The welded skeleton of a cabinet is lowered onto a machine base and screwed down. On each side a bottom member joins its posts. Datum: the middle of that member.

- Base: flat steel top, 1,620 mm long, with M8 threads at 0, ±340 and ±620 mm.
- Posts welded on top: 40 × 80 mm at both ends, from 730 to 810 mm; 40 mm square, centred at ±390 mm.
- Pallets and a conveyor pass between the inner posts. The light curtain there starts 2 mm above the base, and no gap may stay under it. The member may stand up to 10 mm high.
- Load: half of a cabinet estimated at 400 kg, straight down into the base.
- 60 a year.

The base supports this member along its whole length, so it needs no bending strength. It only ties the posts together and spreads their feet. A flat bar of 40 × 6 mm in S235 does that, and its top stays 4 mm under the limit. It also stands 4 mm above the light curtain's lower end, which leaves no gap.

The width equals the posts', which keeps the sides flush but leaves no ledge for a fillet weld along them. The posts' fillets therefore run across the bar, where it goes on past them, and any weld on the flush sides is ground level. The bar is sawn to 1,620 mm and drilled in a jig, then welded into the skeleton and powder coated with it.

Five 9 mm holes take the M8 screws. Their 1 mm of play lets a skeleton that has pulled slightly in welding still find its threads.

The model, in build123d:

```python
"""Side sill."""

from build123d import *

FRAME = 810
CLEARANCE = {3: 3.4, 4: 4.5, 5: 5.5, 6: 6.6, 8: 9, 10: 11, 12: 13.5}
POST = 40
SILL_T = 6
SIDE_SILL_SCREWS = (-620, -340, 0, 340, 620)
Z = Vector(0, 0, 1)
CUT, ON_BASE = Mode.SUBTRACT, (Align.CENTER, Align.CENTER, Align.MIN)


def at(point, z=Z, x=None):
    return Plane(Vector(point), x_dir=x, z_dir=z).location


def rods(d, points, way, length, mode=Mode.ADD):
    with Locations(*[at(p, way) for p in points]):
        Cylinder(d / 2, length, align=ON_BASE, mode=mode)


def holes(d, points, way, depth):
    """Holes from each point along a way; a tapped one is at its major diameter."""
    rods(d, points, way, depth, CUT)


def oblong(w, h, r=0, places=((0, 0),), plane=Plane.XY):
    with BuildSketch(plane) as sketch:
        with Locations(*places):
            RectangleRounded(w, h, r) if r else Rectangle(w, h)
    return sketch.sketch


with BuildPart() as piece:
    extrude(oblong(POST, 2 * FRAME), SILL_T)
    holes(CLEARANCE[8], [(0, y, 0) for y in SIDE_SILL_SCREWS], Z, SILL_T)

result = piece.part
```
